The service port of an RF matching box needs a cover. Behind a 19 x 61 mm window in the box's 2 mm aluminium panel sits a D-sub 25 socket, used only to set the presets. The rest of the time the window must be closed against RF leakage and dust.

Measure from the window's centre, on the panel's outer face. Two posts with 4-40 UNC threads (2.85 mm) end flush with that face, 23.52 mm either way along the window's long axis.

Another opening begins 15.5 mm to one side of the centre, and a screw head 19.8 mm to the other. The panel's edge is 43 mm beyond the centre at one end.

The cover carries no load beyond its own screws. Rooms are 5 to 40 C. We need 400 a year.

A flat plate is enough, because the posts end level with the panel and the cover can lie on both. I cut it from 2 mm 5052-H32 aluminium, the panel's own gauge, with no bends. At this size it can be tumbled to break its edges. A clear conductive coat then lets it touch the panel metal to metal, which is what closes the window to RF.

It measures 23 x 64 mm, so it laps the window by 2 mm along the sides and 1.5 mm at the ends. That still leaves 4 mm to the next opening. The corners have a 1 mm radius.

The two holes are 3.4 mm, 47.04 mm apart. They give the 2.85 mm screws about 0.28 mm of play all round. That is well inside the 1.5 mm lap, so the window stays covered however the plate settles.

The part in build123d (millimetres):

```python
"""Service cover."""

from build123d import *

CLEAR = {2: 2.4, 3: 3.4, 4: 4.5, 5: 5.5, 6: 6.6}
SHEET = 2
DSUB_SCREWS = 47.04
COVER = (23, 64)


def holes(d, places, depth=SHEET):
    with Locations(*places):
        Hole(d / 2, depth)


def around(size):
    return -size / 2, size / 2


def pair(centre, span):
    return [(centre[0], centre[1] + s) for s in around(span)]


with BuildPart() as cover:
    with BuildSketch():
        RectangleRounded(*COVER, 1)
    extrude(amount=SHEET)
    holes(CLEAR[3], pair((0, 0), DSUB_SCREWS))

result = cover.part
```
